Between a testing machine's socket and its specimen grip sits this connecting piece, which must come out by hand once a pin is drawn. Measured from the socket's mouth, the bore is 20 H8 and 28 mm deep, and an 8 mm cross pin passes 12 mm inside. Outside the mouth follow a loose ring 7 mm thick with a 12.5 mm bore, a 6 mm thin nut that tightens the ring against the socket to take up the pin's play, and a 10.8 mm locknut; all nuts are M12. The grip's face stands 28.6 to 32 mm from the mouth and has an M12 thread 18 mm deep. The piece carries 4.9 kN of pull, and 9.6 kN if the drive stalls. At two per machine, 400 are needed yearly.

I turn it in one piece from C45 and chrome it, since it is handled at every change of grip. The spigot is 19.94 mm, a free sliding fit, and ends 26 mm deep, 2 mm short of the bore's floor. Its shoulder stays 1 mm inside the mouth. That matters: the ring then bears on the socket and not on the stem, so the nut can draw the stem tight against the pin.

The M12 stud reaches 45 mm beyond the mouth, which puts at least 13 mm into the grip. The thread's relief, 9.4 mm in diameter, is the weakest section: 9,600/69.4 = 138 N/mm2 at a stall, which C45 carries. The spigot is turned first and then held in a collet while the stud is cut, so the grip hangs in line. The 8 mm pin hole is reamed in a jig.

The model, in build123d:

```python
"""Grip stem."""

import math
from build123d import *

RIGHT = (1, 0, 0)
REAR = (0, 1, 0)
ON_FACE = (Align.CENTER, Align.CENTER, Align.MIN)
RUN = 0.06
RELIEF_D, RELIEF_L, RELIEF_R, RELIEF_RAMP = 9.4, 4.3, 1, 30  # DIN 76-B thread relief for M12
SOCKET_BORE = 20
SOCKET_DEPTH = 28
PIN_D = 8
PIN_IN = 12
STEM_STUD = 45
STEM_SPIGOT, STEM_SINK = SOCKET_DEPTH - 2, 1  # the spigot stands inside the mouth, so that the ring bears on the socket


def facing(point, way):
    """The place at a point, with its z axis along a way."""
    return Plane(origin=point, x_dir=REAR if abs(way[0]) == 1 else RIGHT, z_dir=way).location


def outline(corners, plane=Plane.XY):
    """A sketch through corners (u, v), or (u, v, radius) where they are rounded."""
    with BuildSketch() as sketch:
        with BuildLine():
            Polyline(*[c[:2] for c in corners], close=True)
        make_face()
        for u, v, radius in (c for c in corners if len(c) == 3):
            fillet(sketch.vertices().sort_by_distance((u, v, 0))[0], radius)
    return plane * sketch.sketch


def turned(corners):
    """The half section (radius, z) of a round piece."""
    return outline(corners, Plane.XZ)


def bosses(places, way, d, length, mode=Mode.ADD):
    with Locations(*[facing(p, way) for p in places]):
        Cylinder(d / 2, length, align=ON_FACE, mode=mode)


def holes(places, way, d, depth):
    bosses(places, way, d, depth, Mode.SUBTRACT)


def stud_m12(shoulder, tip):
    """The corners (radius, z) of an M12 stud, from the relief at its shoulder to the middle of its tip."""
    way, drop = math.copysign(1, tip - shoulder), (12 - RELIEF_D) / 2
    ramp = drop / math.tan(math.radians(RELIEF_RAMP))
    return [(RELIEF_D / 2, shoulder, RELIEF_R), (RELIEF_D / 2, shoulder + way * (RELIEF_L - ramp)), (6, shoulder + way * RELIEF_L),
            (6, tip - way * drop), (RELIEF_D / 2, tip), (0, tip)]


r, end = (SOCKET_BORE - RUN) / 2, -STEM_SPIGOT
with BuildPart() as part:
    revolve(turned([(0, end), (r - 1, end), (r, end + 1), (r, -STEM_SINK), *stud_m12(-STEM_SINK, STEM_STUD)]), Axis.Z)
    holes([(-SOCKET_BORE / 2, 0, -PIN_IN)], RIGHT, PIN_D, SOCKET_BORE)  # H7

result = part.part
```
